Between a toy dinosaur's body and tail sits a short ring that lets a hand swing the tail sideways; this is its left half. The datum is the centre of the body's ball, 21.5 mm in radius, which is open from 3.2 mm behind its centre. Two upright pegs, 4 mm thick, stand 2.2 mm out of its top and bottom. The ring swings on them by 14° each way and must stop there. Round the ball, the body's rear face stands 3.7 mm ahead of the centre and leans forward by 14° to each side.

The tail turns 15° each way about an upright axis 19 mm behind and 2 up. It has 4.3 mm holes, 2.2 mm deep, in two pads 33.3 mm apart, and its rim reaches 3 mm ahead of that axis. The right half meets this one on the middle plane, with 2.3 mm screws 12.2 mm back, at 12.5 up and 8.5 down. The tail may be pulled with 90 N; its tip is 72 mm behind the datum and 54 up. Volume: 60,000 a year.

The ring has to close round pegs that are already there, which is why it comes in halves. Each is an ABS moulding with a 1.7 mm wall that draws sideways.

In front it is a cup of 25.8 mm outer radius with a rounded bead. The cup is wider than the ball, so pads at top and bottom bridge the gap to within 0.15 mm of it and hold 4.3 mm sockets. A 90 N pull straight back at the tail's tip, 54 mm up, falls mostly on the upper peg: 90 x (54 + 22.7) / 45.4 = 152 N, or 152 / (4 x 2.05) = 18.5 MPa. Three ribs inside, 4 mm apart, meet the ball's open edge at 14° and stop the swing.

Behind, the ring ends in its own ball of 16.5 mm radius, with 4 mm pegs for the tail. Each peg is split on the middle plane, so it needs no side action in the mould. The same pull puts 90 x (52 + 17.7) / 35.4 = 177 N on the upper one and bends it with 177 x 1.2 / 6.3 = 34 MPa. ABS yields at about 40 MPa, so it holds that way, but with little to spare. A pull to the side, with the tail at its stop, puts at least as much across the split, where the two halves of the peg bend separately: 177 x 1.2 / 3.05 = 70 MPa. The pegs as drawn therefore miss the need. A 4 x 14 mm steel pin must take the place of each, seated 11.8 mm deep in a boss between the halves.

Two posts take the screws. They reach 1 mm into the right half and so line up the seam.

The model, in CadQuery:

```python
"""Tail ring left. x is forward, y up and z to the right; the centre of the body's ball is at (-46, 78, 0)."""

import math
import cadquery as cq

THIN = 1.7  # wall
DRAFT = 0.7  # degrees, on the stop ribs
FAR = 60  # beyond any wall
PILOT_D = 1.85
POST_D = 4.3  # screw post
SPIGOT, SEAT = 1.0, 2.8  # a post enters its tube; a screw head bears this far above the joint
USUAL = 8
LEAD = 0.3
RING_PIVOT, RING_BALL, RING_SWING = (-46, 78), 21.5, 14
TAIL_PIVOT, TAIL_BALL, TAIL_SWING = (-65, 80), 16.5, 15
BALL_BACK, CUP_AHEAD, BEAD, PIVOT_D, PIVOT_L, STOP_RIBS = 3.2, 3, 1.4, 4, 2.2, (-4, 0, 4)
RING_R, RING_END = 25.8, (-62, 79.7, 20.2)
RING_SCREWS = (-58.2, 90.5), (-58.2, 69.5)


def sin(a):
    return math.sin(math.radians(a))


def cos(a):
    return math.cos(math.radians(a))


def tan(a):
    return math.tan(math.radians(a))


def across(x, y):
    """A workplane that faces forward, with its own y upward."""
    return cq.Workplane(cq.Plane(origin=(x, y, 0), xDir=(0, 0, -1), normal=(1, 0, 0)))


def at_screws(profile):
    """A solid of revolution about z from its (radius, z) corners, at each screw."""
    corners = [(0, profile[0][1]), *profile, (0, profile[-1][1])]
    solid = (
        cq.Workplane("XZ")
        .polyline(corners)
        .close()
        .revolve(360, (0, 0, 0), (0, 1, 0))
        .rotate((0, 0, 0), (0, 0, 1), 37)
        .val()
    )
    return cq.Workplane("XY").pushPoints(RING_SCREWS).eachpoint(lambda loc: solid.moved(loc))


def block(at, length, width, tip, root, draft=DRAFT):
    """A rectangular prism that has this size at z = tip and is wider by its draft at z = root."""
    more = 2 * abs(root - tip) * tan(draft)
    return (
        cq.Workplane("XY", origin=(*at, tip))
        .rect(length, width)
        .workplane(offset=root - tip)
        .rect(length + more, width + more)
        .loft(ruled=True)
    )


def screw_columns():
    """The posts that stand in the half shell at its screws."""
    r = (POST_D - 0.08) / 2
    return at_screws([(r, -5), (r + (FAR + 5) * tan(0.55), FAR)])


def screw_spigots():
    """The ends of the posts, which cross the parting, with a lead-in at the tip."""
    return at_screws([(POST_D / 2 - LEAD, -SPIGOT), (POST_D / 2, LEAD - SPIGOT), (POST_D / 2, 0)])


def screw_holes():
    """Pilot holes with a lead-in at the mouth; they are PILOT_D across half way down."""
    mouth, floor = -SPIGOT, USUAL - SEAT + 0.7
    more = (floor - mouth) / 2 * tan(0.55)
    return at_screws([
        (PILOT_D / 2 + more + LEAD + 0.1, mouth - 0.1),
        (PILOT_D / 2 + more, mouth + LEAD),
        (PILOT_D / 2 - more, floor),
    ])


def upper(body, z=0.0):
    return body.intersect(
        cq.Workplane("XY", origin=(0, 0, z)).box(500, 500, 200, centered=(True, True, False))
    )


def ball(pivot, radius, inset, past):
    """The ball end on which the next piece of the tail swings; it is open behind."""
    back = pivot[0] - BALL_BACK - inset
    behind = block(((back - 200) / 2, 100), back + 200, 200, -5, FAR, draft=0.6)
    return upper(across(*pivot).sphere(radius - inset).cut(behind), -past)


def swing_room(pivot, swing, inset):
    """What the rim of the next piece of the tail sweeps."""
    front = CUP_AHEAD + 0.6 + inset
    return (
        cq.Workplane("XY")
        .box(front + FAR, 2 * FAR, 2 * FAR)
        .translate(((front - FAR) / 2, 0, 0))
        .rotate((0, 0, 0), (0, 1, 0), swing)
        .translate((*pivot, 0))
    )


def pivot_pins(pivot, d, r0, r1):
    """Two rounds on an upright pivot, one above and one below."""
    plane = cq.Plane(origin=(pivot[0], pivot[1] + r0, 0), xDir=(0, 0, -1), normal=(0, 1, 0))
    return (
        cq.Workplane(plane)
        .circle(d / 2)
        .extrude(r1 - r0)
        .mirror("XZ", (0, pivot[1], 0), union=True)
    )


def pivot_pegs(pivot, radius):
    return upper(pivot_pins(pivot, PIVOT_D, radius - 1, radius + PIVOT_L))


def pivot_bosses(pivot, radius):
    """Pads in a cup, above and below its ball."""
    pad = block((pivot[0], pivot[1] + radius + 4.15), PIVOT_D + 2.8, 8, 0, FAR / 4, draft=0.55)
    return pad.mirror("XZ", (0, pivot[1], 0), union=True)


def mouth_of_cup(pivot, radius):
    return across(pivot[0] + CUP_AHEAD - BEAD - 0.3, pivot[1]).circle(radius - 0.2).extrude(4)


def pivot_sockets(pivot, radius):
    return pivot_pins(pivot, PIVOT_D + 0.3, radius - 1, radius + PIVOT_L + 0.2)


def stop_face(radius, swing, off):
    """How far behind its pivot a ball's open edge comes at full swing, and how far out, this far above the ball's middle."""
    edge = math.sqrt(radius ** 2 - BALL_BACK ** 2 - off ** 2)
    back = BALL_BACK - (edge + 5) * tan(0.6)
    return back * cos(swing) + edge * sin(swing) + 0.03, edge * cos(swing) - back * sin(swing)


def bead(pivot, radius):
    plane = across(pivot[0] + CUP_AHEAD - BEAD, pivot[1]).plane
    return upper(cq.Workplane(obj=cq.Solid.makeTorus(radius - 0.2, BEAD).moved(plane.location)))


def stop_ribs(pivot, radius, swing):
    """They meet the ball's open edge at the end of the swing."""
    ribs = []
    for off in STOP_RIBS:
        reach, out = stop_face(radius, swing, max(abs(off) - 0.8, 0))
        ribs.append(block((pivot[0] - reach - 1.6, pivot[1] + off), 3.15, 1.6, out - 2.5, FAR))
    return ribs


def ring_body(inset=0.0, past=0.0):
    (x0, y0), (x1, y1, r1) = RING_PIVOT, RING_END
    front = x0 + CUP_AHEAD - BEAD + (0.1 if inset else 0)
    cup = (
        across(front, y0)
        .circle(RING_R - inset)
        .workplane(offset=x1 - 2 - front)
        .center(0, y1 - y0)
        .circle(r1 - 0.6 - inset)
        .loft(ruled=True)
    )
    cup = upper(cup, -past).cut(swing_room(TAIL_PIVOT, TAIL_SWING, inset))
    if not inset:
        cup = cup.union(bead(RING_PIVOT, RING_R))
    return cup.union(ball(TAIL_PIVOT, TAIL_BALL, inset, past))


def ring_half():
    bosses = pivot_bosses(RING_PIVOT, RING_BALL)
    room = ring_body(THIN, 1)
    for rib in stop_ribs(RING_PIVOT, RING_BALL, RING_SWING):
        room = room.cut(rib)
    room = room.cut(bosses).cut(screw_columns())
    return (
        ring_body()
        .cut(room)
        .union(bosses.intersect(mouth_of_cup(RING_PIVOT, RING_R)))
        .union(pivot_pegs(TAIL_PIVOT, TAIL_BALL))
        .union(screw_spigots())
        .cut(pivot_sockets(RING_PIVOT, RING_BALL))
        .cut(screw_holes())
    )


shape = ring_half()

result = shape.mirror("XY")
```
